Hose connection on a probe head that rinses an electrode and drains the sample. The same piece serves as rinse inlet and as suction outlet. Datum: the head's top face, z upward.

- Head: acetal, with a 5.98 mm hole, 7 mm deep, that opens into a water space. Nothing may stand out into that space.
- Above: soft tube 4 x 2.5 mm, pushed on by 8 mm, at up to 1 bar.
- Below, on the suction side: a PTFE tube, 3 mm outside and 2 mm inside, that must stay in place when it touches a cup. It has two shallow grooves, 1 mm wide, at 4 and 9 mm from its upper end.
- An electrode cap, 14 mm across, stands 12.7 mm away from axis to axis.
- Rinse water and water samples at room temperature.
- 1,200 a year.

At 1,200 a year, with a round shape and bores from both ends, this is a turned part. Acetal cuts cleanly, stands the water and is springy enough to hold by press fits, so there are no threads or glue.

The 6.06 mm spigot goes 0.08 mm tight into the head and ends flush with the water space, 7 mm down. A 9 mm collar bears on the head and leaves 1.2 mm to the electrode cap. It is 18 mm high, with a chamfer above.

The barb is 3.4 mm across its ridge, for tube of 2.5 mm bore. Behind the ridge lies a neck 4 mm long and 0.5 mm smaller, into which the tube settles. The 1.6 mm bore leaves 0.65 mm of wall there.

From below, a 2.9 mm bore, 14 mm deep, grips the 3 mm PTFE tube. The tube's end bears on the step to the 1.6 mm bore, which takes the push when it touches a cup. Its grooves add no hold: acetal is about five times as stiff as PTFE, so the tube gives and the bore stays straight. Only friction keeps the tube from slipping down, against little more than its own weight. The rinse side has the same bore, unused, so one piece does both jobs.

The model, in build123d:

```python
"""Nozzle. z = 0 bears on the head; the tube goes over the barb at the top, and a suction lance is pressed in from below."""

from build123d import *

HEAD_TOP = 9
NOZZLE_D = 6
SPRAY_GALLERY = (-1, 2)
BARB_D = 3.4
UP = (0, 0, 1)
DOWN = (0, 0, -1)
CUT = Mode.SUBTRACT


def facing(point, way):
    """The place at a point whose z axis points that way."""
    return Plane(origin=point, z_dir=way).location


def outline(*points):
    """A polygon; a point's third number rounds that corner."""
    with BuildSketch(mode=Mode.PRIVATE) as plan:
        with BuildLine():
            Polyline(*[p[:2] for p in points], close=True)
        make_face()
        for p in points:
            if len(p) > 2:
                fillet(plan.vertices().sort_by_distance((*p[:2], 0))[0], p[2])
    return plan.sketch


def rods(d, points, way, length, mode=Mode.ADD):
    with Locations(*[facing(p, way) for p in points]):
        Cylinder(d / 2, length, align=(Align.CENTER, Align.CENTER, Align.MIN), mode=mode)


def holes(d, points, way, depth):
    rods(d, points, way, depth, CUT)


def spin(*profile, mode=Mode.ADD):
    """Revolves a profile of (radius, z) about z."""
    revolve(Plane.XZ * outline(*profile), Axis.Z, mode=mode)


NOZZLE_TOP = 29
NOZZLE_TIP = SPRAY_GALLERY[1] - HEAD_TOP
NOZZLE_BORE = 1.6
LANCE_SEAT = 14
LANCE_GRIP = 2.9
BARB_NECK, BARB_STEP = (22, 26), 0.25

r, barb, (z0, z1) = NOZZLE_D / 2 + 0.03, BARB_D / 2, BARB_NECK
with BuildPart() as nozzle:
    spin((0, NOZZLE_TIP), (r - 0.4, NOZZLE_TIP), (r, NOZZLE_TIP + 0.8), (r, 0), (4.5, 0), (4.5, 18), (3.5, 19), (barb, 19), (barb, z0), (barb - BARB_STEP, z0),
         (barb - BARB_STEP, z1), (barb, z1), (1.3, NOZZLE_TOP), (0, NOZZLE_TOP))
    holes(LANCE_GRIP, [(0, 0, NOZZLE_TIP)], UP, LANCE_SEAT)
    holes(NOZZLE_BORE, [(0, 0, NOZZLE_TOP)], DOWN, NOZZLE_TOP - NOZZLE_TIP)

result = nozzle.part
```
